- The on/off control of an underwater robot, moved by a wet fingertip. It works a magnetic sensor behind a sealed wall, with no hole through it.
- Datum: x = 0 on the robot's centre line, heights from the slide's middle.
- Guide on the wall: a pocket from x = -30.5 to +18 mm, 24.7 mm high. Two stop faces stand at x = -28 mm.
- A cover wall leaves 5.8 mm of depth. Its window runs from x = -22 to +12 mm and is 19 mm high.
- Sensor: at x = -4.5 mm. It must see an 8 x 3 mm magnet within 8 mm sideways when pushed, and not within 15 mm at rest.
- A return spring, 5.4 mm across, of 0.5 mm wire, starts at x = -30.5 mm and is 18 mm long at rest.
- Flooded, chlorine, sun. 60,000 a year.

Pocket and stops give 46 mm between them. A slider 36 mm long rests against the end at +18 mm and moves 10 mm towards -x. With the magnet at x = 12.5 mm it lies 17 mm from the sensor at rest and 7 mm when pushed, on the right side of both limits.

I mould it in ASA, which stands the sun. It is 24 mm high and 5.4 mm thick, so it slides with about 0.35 mm to spare above, below and in front, and fine grit can wash out. A wet finger slips on a flat face, so the front has a hollow of 16 x 17 mm, 3.8 mm deep, which stays in the window over the whole travel.

The magnet sits in a pocket in the back under 0.5 mm of glue, which keeps water off it. A notch at the -x end takes the spring. The coil is as thick as the slider, so the notch is open to the front, and at rest 9.5 mm of the spring lie bare in the window, from x = -22 to -12.5 mm. From a plain notch a finger can pluck that end out, and then the slider no longer returns. So the notch's end wall has a peg that points to -x inside the coil, 3.8 mm across and 4.5 mm long, with its axis 2.75 mm from the slider's back; the coil is 4.4 mm wide inside. The spring can still be touched, but its end comes off only if it is first pushed back by 4.5 mm. With the slider pushed, the peg's tip is at x = -27 mm, 3.5 mm short of the pocket's end. The spring is slipped on the peg before both go into the guide. Four more pockets keep the walls even.

The model, in build123d:

```python
"""Slider. Its back lies on z = 0; it moves toward -x."""

import math
from build123d import *

DRAFT = 0.7
CUT = Mode.SUBTRACT
SIDES = (-1, 1)
FLOOR_Z = 16
FLOOR_T = 2.6
TRANSOM_Y = 190
FLOOR_TOP = FLOOR_Z + FLOOR_T
BLOCK_WALL = 3
CASE_Y = (125, 178)
CASE_Z = 72
SLIDER_L = 36
SLIDER_H = 24
FINGER = (-9, 7, 8.5)  # the hollow in the slider: its ends and half its height
MAGNET_D = 8
MAGNET_T = 3
MAGNET_X = 12.5
POTTING = 0.5


def lean(depth, draft=DRAFT):
    return depth * math.tan(math.radians(draft))


def across(along, at):
    """The sketch plane square to an axis; it takes (x, y) along Z, (y, z) along X and (x, z) along Y."""
    return {"Z": Plane.XY.offset(at), "X": Plane.YZ.offset(at), "Y": Plane.XZ.offset(-at)}[along]


def box(u0, u1, v0, v1, r=0):
    (u0, u1), (v0, v1) = sorted((u0, u1)), sorted((v0, v1))
    return [(u0, v0, r), (u1, v0, r), (u1, v1, r), (u0, v1, r)]


def outline(corners, inset=0.0):
    """A closed wire through corners (u, v) or (u, v, radius), moved inward by inset."""
    spots = [Vector(*p[:2]) for p in corners]
    hand = math.copysign(1, sum(a.cross(b).Z for a, b in zip(spots, spots[1:] + spots[:1])))
    turns = []
    for k, p in enumerate(spots):
        come, go = (p - spots[k - 1]).normalized(), (spots[(k + 1) % len(spots)] - p).normalized()
        bend = math.atan2(come.cross(go).Z, come.dot(go))
        tip = p + Vector(0, 0, hand).cross(come + go) * (inset / (1 + come.dot(go)))
        r = corners[k][2] if len(corners[k]) > 2 else 0
        r = max(r - inset * math.copysign(1, bend * hand), 0.3) if r else 0
        reach = r * math.tan(abs(bend) / 2)
        turns.append((tip - come * reach, tip + (go - come).normalized() * (r / math.cos(bend / 2) - r) if r else None, tip + go * reach))
    edges = []
    for (start, middle, end), after in zip(turns, turns[1:] + turns[:1]):
        edges += [Edge.make_three_point_arc(start, middle, end)] if middle is not None else []
        edges += [Edge.make_line(end, after[0])] if (after[0] - end).length > 1e-6 else []
    return Wire(edges)


def pad(corners, start, end, along="Z", draft=DRAFT, inset=0.0):
    """An outline extruded from start, where its sizes hold, to end; its walls lean in by the draft."""
    base = across(along, start)
    way = across(along, end).origin - base.origin
    solid = Solid.extrude(Face(base * outline(corners, inset)), way)
    return solid.draft([f for f in solid.faces() if abs(f.normal_at().dot(way)) < 1e-6], Plane(base.origin, z_dir=way), draft) if draft else solid


def turned(profile, at=(0, 0), along="Z"):
    """A profile of (radius, height[, corner radius]) revolved about an axis through at."""
    way = -1 if along == "Y" else 1
    section = Face(Plane.XZ * outline([(p[0], way * p[1], *p[2:]) for p in profile]))
    return Solid.revolve(section, 360, Axis.Z).moved(across(along, 0).location * Pos(*at))


def peg(d, start, end, at=(0, 0), along="Z", draft=DRAFT, lead=0.0):
    """A round boss or core pin, d across at start. lead chamfers its end; a negative lead flares its start."""
    way, r = math.copysign(1, end - start), d / 2 - lean(abs(end - start), draft)
    side = [(d / 2, start), (r, end - way * lead), (r - lead, end)] if lead > 0 else [(d / 2 - lead, start), (d / 2, start - way * lead), (r, end)] if lead else [(d / 2, start), (r, end)]
    return turned([(0, start), *side, (0, end)], at, along)


def transom_y(z):
    """Where the cover wall's inner face lies at height z, here measured from the ground; the slide's middle is at CASE_Z."""
    return TRANSOM_Y - 3.6 + lean(z - FLOOR_TOP, 0.55)


high, (start, end, half) = transom_y(CASE_Z - SLIDER_H) - CASE_Y[1] - BLOCK_WALL - 0.3, FINGER
with BuildPart() as slider:
    add(pad(box(-SLIDER_L / 2, SLIDER_L / 2, -SLIDER_H / 2, SLIDER_H / 2, 1.5), 0, high))
    add(pad(box(start, end, -half, half, 3), high, 1.6, draft=3), mode=CUT)  # takes a fingertip
    add([pad(box(*ends, side * 6, side * (SLIDER_H / 2 - 2), 1), 0, high - 2.2) for side in SIDES for ends in ((2 - SLIDER_L / 2, start - 2), (end + 2, SLIDER_L / 2 - 2))], mode=CUT)  # cored out
    add([peg(MAGNET_D + 0.2, 0, POTTING + MAGNET_T, (MAGNET_X, 0)), pad(box(-SLIDER_L / 2, -SLIDER_L / 2 + 5.5, -2.9, 2.9), 0, high, draft=0)], mode=CUT)  # magnet, spring
    add(peg(3.8, 6 - SLIDER_L / 2, 1 - SLIDER_L / 2, (0, 2.75), "X", 0, 0.5))  # holds the spring's end from inside the coil; its first 0.5 mm are sunk in the notch's end wall

result = slider.part
```
